At the tail of a small rock crawler's frame, an inner and an outer side plate stand apart, and this part holds that distance on each side. An M3 screw passes through both plates and clamps them. Measured along the screw from the inner plate's outer face, the outer plate begins at 9.35 mm. The inner plate is square to the screw and has a 3.2 mm hole. The outer one leans away toward the tail by 1.7° and has a 3.4 mm hole. Take 1.5 kN as the highest screw force. The place is open to mud and water. We need 300 a year.

This is a plain sleeve, turned from 6061 bar. The bore is 3.2 mm, to pass the M3 screw. The length is 9.3 mm, 0.05 less than the gap on the axis.

The leaning plate decides the outside diameter. Across a square end the gap changes by 0.03 mm per millimetre of diameter, so a wide sleeve would bear on one edge only. At 6 mm the front edge meets the plate about 0.04 mm early, while the rear edge still stands 0.17 mm off it. To seat the end, the screw has to bend the plate by that 0.17 mm. I don't cut the end at an angle, because the sleeve would then have to be turned to the right position.

With 0.1 mm chamfers the end face is 17.3 mm², so 1.5 kN gives 87 MPa once it is seated, about a third of the alloy's yield.

The model, in CadQuery:

```python
"""Tail spacer."""

from math import radians, tan
import cadquery as cq

PLAY = 0.05
CLEAR = {2: 2.2, 2.5: 2.7, 3: 3.2, 4: 4.2}
BALL_L = 7
SKID_BALL_L = 6
LOWER_T = 2.5
SKID_W = 33
LOWER_X = SKID_W / 2 + SKID_BALL_L  # inner face of the lower plates
SPLAY = 1.7  # the cab plates spread toward the tail
TAIL_BRACE = (213, 103)
UPPER_PIVOTS = ((135.5, 84.5), (170, 81.5))
SPACER_D = 6


def cab_x(y):
    """Inner face of the left cab plate."""
    return LOWER_X + LOWER_T + BALL_L + PLAY + (y - UPPER_PIVOTS[0][0]) * tan(radians(SPLAY))


TAIL_SPACER_L = round(cab_x(TAIL_BRACE[0]) - LOWER_X - LOWER_T - PLAY, 1)
SPACER_EDGE = 0.1

result = (
    cq.Workplane("XY")
    .circle(SPACER_D / 2)
    .circle(CLEAR[3] / 2)
    .extrude(TAIL_SPACER_L)
    .faces("<Z or >Z")
    .edges()
    .chamfer(SPACER_EDGE)
)
```
